In a ball nut, each turn of balls must be led back to its own start, and this insert does that. It sits in a radial hole of 11 H10 through the nut's wall, between the 17.3 mm bore and the 28 mm barrel, which slides into a close bracket, so nothing may stand out. From the hole's axis the nut's groove passes 2.5 mm to each side, with a 5 mm right-hand lead; the 3.175 mm balls run on a 16.6 mm circle and have to cross the screw's 15.875 mm crest. The insert can only go in from the bore and must neither turn nor be driven outward by the balls, at up to 3,000 rpm in grease. 240,000 are used a year.

The S-shaped channel would be slow to cut in metal, and 240,000 a year pay for a mould, so I mould it in nylon with 30% glass. The channel opens toward the screw and has 4° of draft, so the core pulls straight out.

It lifts each ball by 1.4 mm. The ball's underside then passes at a radius of 8.11 mm, 0.17 mm above the crest. The channel's 1.75 mm radius leaves the ball 0.16 mm at its sides and back.

Two wings lie in the unused groove on either side. They set the angle, and they reach 5.9 mm to each side, past the edge of the 11 mm hole, so the balls can't push the plug out. Four crush ribs stand 0.15 mm proud of the nominal hole and still grip in the largest one. The back ends at a radius of 13.6 mm, 0.4 mm below the barrel.

The part in CadQuery (millimetres):

```python
"""Deflector. A plug along +X from the nut's axis; its two wings lie in the idle part of the groove."""

import math
import cadquery as cq

LEAD = 5
BALL_CIRCLE_R = 8.3
BARREL_D = 28
DEFLECTOR_D, DEFLECTOR_PRESS = 11, 0.02
CRUSH, CRUSH_R, CRUSH_END, CRUSH_LEAD = 0.3, 0.5, 12.5, 1.5  # crush ribs: the smallest moulding still grips in the largest hole
CRUSH_RIBS, CRUSH_ANGLE = 4, 30
DEFLECTOR_INNER_R, DEFLECTOR_OUTER_R = 8.5, 13.6
RETURN_ANGLE, RETURN_LIFT = 27, 1.4  # half the arc in which a ball crosses the crest, and its rise
CHANNEL_R, CHANNEL_LEG, CHANNEL_DRAFT = 1.75, 2.2, 4
CHANNEL_ARC, CHANNEL_STEP = 50, 10  # to each side, and between its sections
WING_R, WING_SPAN, WING_FROM, WING_TO = 1.5, 11.8, 10, 70


def polar(radius, angle, z=0):
    return cq.Vector(radius * math.cos(math.radians(angle)), radius * math.sin(math.radians(angle)), z)


def wound(radius, arc=360):
    """A round section swept along the lead from +X."""
    path = cq.Workplane(obj=cq.Wire.makeHelix(LEAD, LEAD * arc / 360, BALL_CIRCLE_R))
    return cq.Workplane("XZ").center(BALL_CIRCLE_R, 0).circle(radius).sweep(path, isFrenet=True)


def screwed(body, angle, z=0):
    """The body turned by this angle along the lead."""
    return body.rotate((0, 0, 0), (0, 0, 1), angle).translate((0, 0, z + LEAD * angle / 360))


def turned(outline):
    """A (radius, z) outline revolved about Z."""
    return cq.Workplane("XZ").polyline(outline).close().revolve(360, (0, 0), (0, 1))


def ball_path(angle):
    """A ball's centre in its closed circuit; it crosses the crest at angle 0, under the deflector."""
    angle = (angle + 180) % 360 - 180
    part = max(-1, min(1, angle / RETURN_ANGLE))
    return polar(BALL_CIRCLE_R + RETURN_LIFT * (1 - abs(part) ** 3) ** 2, angle, LEAD * angle / 360 - LEAD / 2 * math.sin(part * math.pi / 2))


def return_channel():
    """The S-shaped way over the crest, open toward the screw."""
    side, flare = polar(CHANNEL_R, 90 - CHANNEL_DRAFT), polar(CHANNEL_LEG, 180 - CHANNEL_DRAFT)
    end = side + flare
    sections = []
    for angle in range(-CHANNEL_ARC, CHANNEL_ARC + 1, CHANNEL_STEP):
        way = (ball_path(angle + CHANNEL_STEP) - ball_path(angle - CHANNEL_STEP)).normalized()
        plane = cq.Plane(origin=ball_path(angle), xDir=cq.Vector(1, 0, 0) - way * way.x, normal=way)
        sections.append(
            cq.Workplane(plane)
            .moveTo(side.x, side.y)
            .threePointArc((CHANNEL_R, 0), (side.x, -side.y))
            .lineTo(end.x, -end.y)
            .lineTo(end.x, end.y)
            .close()
            .val()
        )
    return cq.Workplane(obj=cq.Solid.makeLoft(sections))


wing, channel = wound(WING_R, WING_TO - WING_FROM), return_channel()
rib = turned([(0, 0), (CRUSH_R, 0), (CRUSH_R, CRUSH_END - CRUSH_LEAD), (CRUSH_R - CRUSH, CRUSH_END), (0, CRUSH_END)])
ribs = (
    cq.Workplane("YZ")
    .polarArray((DEFLECTOR_D + CRUSH) / 2 - CRUSH_R, CRUSH_ANGLE, 360, CRUSH_RIBS)
    .eachpoint(lambda place: rib.val().moved(place), useLocalCoordinates=True)
)
envelope = (
    cq.Workplane("XY")
    .circle(DEFLECTOR_OUTER_R)
    .circle(DEFLECTOR_INNER_R)
    .extrude(DEFLECTOR_D, both=True)
    .intersect(cq.Workplane("XY").box(BARREL_D, WING_SPAN, 2 * DEFLECTOR_D))
)
deflector = (
    cq.Workplane("YZ")
    .circle((DEFLECTOR_D + DEFLECTOR_PRESS) / 2)
    .extrude(BARREL_D / 2)
    .union(ribs)
    .union(screwed(wing, WING_FROM, LEAD / 2))
    .union(screwed(wing, -WING_TO, -LEAD / 2))
    .intersect(envelope)
    .cut(channel)
)

result = deflector
```
